Two stabilised cameras hang side by side under a drone's nose, each from three rubber dampers. Design the member that joins all six dampers to the aircraft. The datum is the middle of the front fixings, with x sideways, y aft and z up. Dampers hang from z = 0 at (±21, 0), (±133, 0) and (±77, 88); each has a 6 mm neck that grips 2 mm of material, and a head 8.4 mm across above it. The aircraft takes M3 screws at (±30.5, 0) and (±62, 94), against faces at z = 5. A 29.5 mm round socket with a cable stands up through each trio at (±77, 26). Each camera pulls 18.5 N in a hard landing. Outdoors; 4,000 a year.

Six dampers and four screws lie in one plane, so a flat open truss joins them with little weight and leaves the sockets free. Die-cast A380 gives it in one piece that needs no machining, and it is stiffer than a moulding of the same section.

One bar, 6 mm wide and 5 mm deep, runs through all four front dampers and both front screws. A second joins the rear screws. Struts 5 mm wide run from the outer dampers to the rear ones, and from the rear screws to the rear and inner dampers.

The outer damper loads the bar most. It takes about 6.5 N, 102 mm outside the nearest screw. Even without help from its strut, the section at that screw's hole sees 0.67 N m / 19 mm³ = 35 MPa. The weakest section is at the inner damper, where the well leaves only the 2 mm eye. With both cameras pulling, it sees 0.61 N m / 5.9 mm³ = 103 MPa, about two thirds of the alloy's yield strength of 160 MPa.

The eyes are thinned to 2 mm for the dampers' necks, with an 11 mm well for each head. The outer sides lean 3°, and the metal enters at the middle of the front bar.

The part in build123d (millimetres):

```python
"""Gimbal beam, in the aircraft's coordinates: the brief's datum lies at (0, -164, 197)."""

import math
from build123d import *

CUT = Mode.SUBTRACT
DRAFT = 1.5
M3_CLEAR = 3.4


def tan(degrees):
    return math.tan(math.radians(degrees))


def both(*points):
    """The points and their mirror images across x = 0."""
    return [(s * p[0], *p[1:]) for p in points for s in (1, -1)]


def strip(a, b, width):
    """The outline of a straight bar from a to b."""
    side = Vector(a[1] - b[1], b[0] - a[0]).normalized() * (width / 2)
    return [(p[0] + s * side.X, p[1] + s * side.Y) for p, s in ((a, -1), (b, -1), (b, 1), (a, 1))]


STAY_SCREWS = both((62, -70))
BRACKET_X = 30.5
PORT_X = 77
PORT_Y = -138
DAMPERS = [*both((56, -26)), (0, 62)]
DAMPER_H = 11.5
EYE_OD = 15
EYE_ID = 6
EYE_T = 2
PLATE_Z = 185.5
BEAM_LOW = PLATE_Z + DAMPER_H
BEAM_T = 5
BEAM_TOP, BEAM_Y = BEAM_LOW + BEAM_T, PORT_Y + DAMPERS[0][1]


def inset_corners(points, inset):
    """The corners (x, y, radius) of an outline whose sides are moved in, all alike or each by its own amount."""
    count = len(points)
    moves = inset if isinstance(inset, list) else [inset] * count
    spots = [Vector(p[0], p[1]) for p in points]
    hand = math.copysign(1, sum(spots[k - 1].cross(spots[k]).Z for k in range(count)))
    corners = []
    for k, spot in enumerate(spots):
        before, after = (spot - spots[k - 1]).normalized(), (spots[(k + 1) % count] - spot).normalized()
        turn = before.cross(after).Z
        moved = spot + (after * moves[k - 1] - before * moves[k]) * (hand / turn)
        radius = points[k][2] if len(points[k]) > 2 else 0
        shrink = (moves[k - 1] + moves[k]) / 2 * math.copysign(1, turn * hand)
        corners.append((moved.X, moved.Y, radius and max(radius - shrink, min(radius, 0.4))))
    return corners


def sketch(points, inset=0):
    """The face inside an outline of (x, y) or (x, y, corner radius)."""
    corners = inset_corners(points, inset)
    spots = [Vector(x, y) for x, y, _ in corners]
    ends, edges = [], []
    for k, (spot, (_, _, radius)) in enumerate(zip(spots, corners)):
        back, on = (spots[k - 1] - spot).normalized(), (spots[(k + 1) % len(spots)] - spot).normalized()
        half = math.acos(back.dot(on)) / 2
        run = radius / math.tan(half)
        ends.append((spot + back * run, spot + (back + on).normalized() * (radius / math.sin(half) - radius), spot + on * run))
    for k, (start, middle, end) in enumerate(ends):
        if corners[k][2]:
            edges.append(Edge.make_three_point_arc(start, middle, end))
        edges.append(Edge.make_line(end, ends[(k + 1) % len(ends)][0]))
    return Face(Wire(edges))


def stack(points, levels, plane=Plane.XY, mode=Mode.ADD):
    """An outline lofted through (height, inset) levels."""
    return loft([plane.offset(z) * sketch(points, inset) for z, inset in levels], ruled=True, mode=mode)


def pad(points, start, end, draft=DRAFT, plane=Plane.XY, mode=Mode.ADD):
    """An outline extruded from start to end, narrowing by the draft."""
    if not draft:
        return extrude(plane.offset(start) * sketch(points), end - start, dir=plane.z_dir, mode=mode)
    return stack(points, [(start, 0), (end, abs(end - start) * tan(draft))], plane, mode)


def spun(profile, plane=Plane.XY, mode=Mode.ADD):
    """A (radius, z) outline revolved about the plane's normal."""
    return revolve(plane * (Plane.XZ * sketch(profile)), Axis(plane.origin, plane.z_dir), mode=mode)


def peg(at, d, start, end, draft=DRAFT, plane=Plane.XY, mode=Mode.ADD):
    """A round boss or core pin, d across at its start, narrowing by the draft."""
    tip = d / 2 - abs(end - start) * tan(draft)
    return spun([(0, start), (d / 2, start), (tip, end), (0, end)], Plane(plane.location * Pos(at[0], at[1])), mode)


def damper_eyes(places, face, toward):
    """Eyes whose face lies at that height, with a well for the damper's head on the other side."""
    for at in places:
        peg(at, EYE_OD, face, face + toward * EYE_T, 3)
        peg(at, 11, face + toward * 8, face + toward * EYE_T, 3, mode=CUT)
        peg(at, EYE_ID + 0.2, face - toward * 0.5, face + toward * (EYE_T + 0.5), 2, mode=CUT)


screws = [*STAY_SCREWS, *both((BRACKET_X, BEAM_Y))]
with BuildPart() as beam:
    for s in (1, -1):
        outer, inner, rear = ((s * (PORT_X + x), PORT_Y + y) for x, y in DAMPERS)
        stay = (s * STAY_SCREWS[0][0], STAY_SCREWS[0][1])
        for a, b in ((outer, rear), (rear, stay), (stay, inner)):
            pad(strip(a, b, 5), BEAM_LOW, BEAM_TOP - 0.5, 3)
    pad(strip(*both((PORT_X + DAMPERS[0][0], BEAM_Y)), 6), BEAM_LOW, BEAM_TOP, 3)
    pad(strip(*STAY_SCREWS, 6), BEAM_LOW, BEAM_TOP, 3)
    for at in screws:
        peg(at, 8.4, BEAM_LOW, BEAM_TOP, 3)
    damper_eyes(both(*((PORT_X + x, PORT_Y + y) for x, y in DAMPERS)), BEAM_LOW, 1)
    for at in screws:
        peg(at, M3_CLEAR + 0.3, BEAM_LOW - 0.5, BEAM_TOP + 0.5, mode=CUT)

result = beam.part
```
